Every scouring wheel on our bench machine is clamped between two identical discs; please design the disc. We use 2,000 a year, four in each machine.

The wheel is 25 wide, has an 8.5 bore and wears from 32 down to 27 across. It sits on an arbor of 8.46. Counted from the face of the spindle's collar, which is 13 across, the arbor is 32 long and ends in a 0.5 chamfer. Next come 2.5 mm of relief, 6.2 across, and then an M8 thread. One disc goes against the collar, where the corner may keep a tool radius of 0.4. The other goes under an M8 nut, 13 across flats.

The nut must clamp the stack, not run up against the arbor. The discs must hold the wheel true at 4,500 rpm, and must never meet the wire, even at the last of the wear.

Thickness comes first. Two discs and the wheel must stand higher than the 32 mm arbor, so each disc needs more than 3.5. At 4 the stack is 33: the nut clamps 1 beyond the arbor's end, and the arbor still reaches 3 into the outer disc.

The diameter is 22. That supports the wheel well out from its bore, and stays 2.5 inside the rim of a wheel worn to 27, clear of the wire.

The bore is 8.5, with 0.5 chamfers on both sides. They lead the disc on to the arbor and clear the radius at the collar, so either side can face either way.

I turn the discs from free-cutting steel 11SMnPb30 bar and face both sides, the second in a step collet, because the wheel runs only as true as these faces. Zinc keeps off rust.

The model, in CadQuery:

```python
"""Wheel flange. The chamfers of its bore lead it on to the arbor, and clear the radius at the spindle's collar."""

import cadquery as cq

WHEEL_BORE = 8.5
WHEEL_FLANGE_D, WHEEL_FLANGE_T = 22, 4              # thick enough that the nut clamps beyond the arbor's end
ARBOR_LEAD = 0.5                                    # chamfers of the arbor's end and the flanges' bores


def ring(bore, outside, length, edge=0):
    piece = cq.Workplane("XY").circle(outside / 2).extrude(length)
    if edge:
        piece = piece.faces("<Z or >Z").edges().chamfer(edge)
    return piece.cut(cq.Workplane("XY").circle(bore / 2).extrude(length))


flange = (
    ring(WHEEL_BORE, WHEEL_FLANGE_D, WHEEL_FLANGE_T, 0.3)
    .faces("<Z or >Z")
    .edges(cq.selectors.RadiusNthSelector(0))
    .chamfer(ARBOR_LEAD)
)

result = flange
```
